A belt-driven brush shaft needs a second bearing behind the one in its arm, and this part holds it. The datum is the arm's inner face, on the shaft's axis.

The arm has a 48 mm recess, 2.2 mm deep, round its own 42 mm bearing, and four M4 threads on a 58 mm circle. The second bearing, 25 x 42 x 9 mm, is already pressed on the shaft when this part goes on; it lies from 12 to 21 mm off the face. Its outer ring needs a little end play. The belt loads it with 247 N, and 494 N at peak.

Stay within 72 mm diameter, the arm's width. A turning roller can come as near as 24 mm to the face, and the shaft, 25 mm across, passes out to it. Everything gets wet. Quantity: 400 a year.

Spigot and bearing seat must share one axis, or the shaft's two bearings fight each other. Both are therefore turned in one chucking from 6061-T6 bar, and the flange is drilled afterwards.

The spigot is 47.95 mm and 2 mm long, so it enters the recess without touching its floor. The seat is 42.02 mm: the bearing is already tight on the shaft, so its outer ring has to slide in. The seat's floor is at 21.2 mm, which gives 0.2 mm of end play, and a 1.8 mm lip with a 39 mm opening lets the shaft through.

The body ends 23 mm from the arm, 1 mm short of the roller. Its wall is 3 mm, ample for 494 N. The flange is 66 mm across and 4 mm thick, just wide enough for 7 mm screw heads on the 58 mm circle.

The model, in CadQuery:

```python
"""Bearing carrier. Its lip and the arm's hold the drive shaft's two bearings between them, with a little end play."""

import cadquery as cq

CLEAR = {3: 3.4, 4: 4.5, 5: 5.5, 6: 6.6, 8: 9}
BEARINGS = {"6001": (12, 28, 8, 17.1), "6002": (15, 32, 9, 20.4), "6905": (25, 42, 9, 30.5)}  # bore, outside, width, inner ring
LEAD = 0.5  # lead-in chamfer
SLIDING = 0.02
END_PLAY = 0.2  # of the shaft's two bearings, between the lips
LIP_D = 39
DRIVE_COLLAR = 12
CARRIER_D, CARRIER_L, CARRIER_SPIGOT, CARRIER_FLANGE_D, CARRIER_FLANGE_T, CARRIER_BOLT_R = 48, 23, 2, 66, 4, 29


def turned(points):
    """A round piece, from (diameter, z) points of half its section, revolved about Z."""
    return cq.Workplane("XZ").polyline([(d / 2, z) for d, z in points]).close().revolve(360, (0, 0, 0), (0, 1, 0))


SEAT_DEEP = BEARINGS["6905"][2]

seat, spigot, floor = BEARINGS["6905"][1] + SLIDING, CARRIER_D - 0.05, -DRIVE_COLLAR - SEAT_DEEP - END_PLAY

carrier = turned([(seat + 2 * LEAD, CARRIER_SPIGOT), (spigot - 2 * LEAD, CARRIER_SPIGOT), (spigot, CARRIER_SPIGOT - LEAD), (spigot, 0), (CARRIER_FLANGE_D, 0),
                  (CARRIER_FLANGE_D, -CARRIER_FLANGE_T), (CARRIER_D, -CARRIER_FLANGE_T), (CARRIER_D, 1 - CARRIER_L), (CARRIER_D - 2, -CARRIER_L), (LIP_D, -CARRIER_L),
                  (LIP_D, floor), (seat, floor), (seat, CARRIER_SPIGOT - LEAD)])

# Four bolts on a circle, at the corners of a square.
result = (
    carrier.copyWorkplane(cq.Workplane("XY"))
    .polarArray(CARRIER_BOLT_R, 45, 360, 4)
    .hole(CLEAR[4], CARRIER_FLANGE_T + 1)
)
```
